This is the face of a probe head towards the wafer. It guides 128 needle tips, which slide 0.1 mm, and insulates them. Datum: chip centre, z = 0 on the 68 mm steel spacer that carries it, z towards the wafer.

- Tips, 0.103 mm wire: y 11.6, 24 at 0.8 pitch, centred. At 0.4 pitch: y 8.6, groups of 10, 6, 6 centred on x −4.4, 1.2, 6.4; y 0.8, groups of 8, 20, 6 on −8, 0, 8.4; y −9, 48 centred.
- Tips end at z 2.47, straight for 1.05 mm. A 0.056 mm kink above must not pass.
- Keep 0.3 mm off the wafer at full stroke.
- Spacer: M2 threads on radius 30, from 22.5° every 45°; pins 2.5 mm at (24, 0), 2 mm at (−24, 0). The head's own 2 mm locating pins, at (±30.5, −6), end 0.7 below the spacer's face.
- Standing on it: screw heads 3 mm across, 1.6 high, radius 30 at 0°, 90° and so on, removable from outside; screw ends at (±14.3, ±14.3).

100 a year.

Machinable ceramic insulates and takes fine holes. It is milled, lapped to 2.0 and then micro-drilled. The tips stand 0.47 beyond it, which leaves 0.37 to the wafer at full stroke.

- **Guide holes:** 0.12, with 0.017 of play. The 0.056 kink catches on the rim, so no needle drops out.
- **Floor:** 0.65 at the needles. This is about five hole widths, which a drill can manage and which guides the tip well. Four grooves, 22 × 2.4 and 1.35 deep, thin the plate from the spacer side and leave room for kinks and bows.
- **Fixing:** eight M2 screws with ultra-low heads in counterbores 0.6 deep, so nothing stands out towards the wafer.
- **Through holes:** 3.4 round the four screw heads, which end 0.4 below the face, and 2.2 over the screw ends. There are also two 2.2 holes over the head's locating pins at (±30.5, −6) and four 1.5 sight holes.
- **Pins:** a round hole and a slot of unequal size allow one position only, once the grooves face the spacer.

The part in CadQuery (millimetres):

```python
"""Lower guide plate."""

import cadquery as cq
from math import cos, radians, sin


def ring_of(radius, count, start=0):
    angles = [radians(start + 360 * k / count) for k in range(count)]
    return [(radius * cos(a), radius * sin(a)) for a in angles]


def four(x, y):
    return [(x, y), (-x, y), (-x, -y), (x, -y)]


def spaced(count, pitch, middle=0):
    return [middle + (k - (count - 1) / 2) * pitch for k in range(count)]


CLEAR = {1.6: 1.8, 2: 2.2, 3: 3.4, 4: 4.5}
COUNTERBORE = {2: (4.3, 0.6), 3: (6.5, 3.2), 4: (8, 4.5)}
SLIP = 0.02
GROWTH = 0.2  # the second hole of a loose piece is so much longer than wide
GUIDE_HOLE = 0.12  # 0.017 over the plated wire
NEEDLE_PITCH = 0.4
OPEN_ROW = (11.6, 24)  # y, needles at twice the pitch
CLOSE_ROWS = [(8.6, -4.4, 10), (8.6, 1.2, 6), (8.6, 6.4, 6), (0.8, -8, 8), (0.8, 0, 20), (0.8, 8.4, 6), (-9, 0, 48)]  # y, middle, needles
TIPS = [(x, OPEN_ROW[0]) for x in spaced(OPEN_ROW[1], 2 * NEEDLE_PITCH)] + [
    (x, y) for y, middle, count in CLOSE_ROWS for x in spaced(count, NEEDLE_PITCH, middle)]
HEAD_D, HEAD_SCREW_ROOM, SIGHT_D = 68, 3.4, 1.5
PLATE_SCREWS, HEAD_SCREWS, SIGHT_HOLES = ring_of(30, 8, 22.5), ring_of(30, 4), ring_of(30, 4, 45)
UPPER_SCREWS, PLATE_DOWELS, HEAD_DOWELS = four(14.3, 14.3), ring_of(24, 2), [(30.5, -6), (-30.5, -6)]
DOWEL_D = 2
PLATE_DOWEL_DS = (2.5, DOWEL_D)  # unequal, to key the plate
LOWER_T, LOWER_FLOOR = 2, 0.65
GROOVE = (22, 2.4)  # room for the bows
LOWER_GROOVES = sorted({(0, y) for _, y in TIPS})


def dowel_holes(body, places, *sizes):
    """A round hole, and a slot that points at it."""
    slot_d = sizes[-1] + SLIP
    return (
        body.pushPoints(places[:1]).hole(sizes[0] + SLIP)
        .pushPoints(places[1:]).slot2D(GROWTH + slot_d, slot_d).cutThruAll()
    )


plate = (
    cq.Workplane("XY")
    .circle(HEAD_D / 2)
    .extrude(LOWER_T)
    .pushPoints(LOWER_GROOVES)
    .slot2D(*GROOVE)
    .cutBlind(LOWER_T - LOWER_FLOOR)
    .faces(">Z")
    .workplane(origin=(0, 0, 0))
    .pushPoints(PLATE_SCREWS)
    .cboreHole(CLEAR[2], *COUNTERBORE[2])
)
for places, d in ((HEAD_SCREWS, HEAD_SCREW_ROOM), (UPPER_SCREWS + HEAD_DOWELS, CLEAR[2]), (SIGHT_HOLES, SIGHT_D), (TIPS, GUIDE_HOLE)):
    plate = plate.pushPoints(places).hole(d)
plate = dowel_holes(plate, PLATE_DOWELS, *PLATE_DOWEL_DS)

result = plate
```
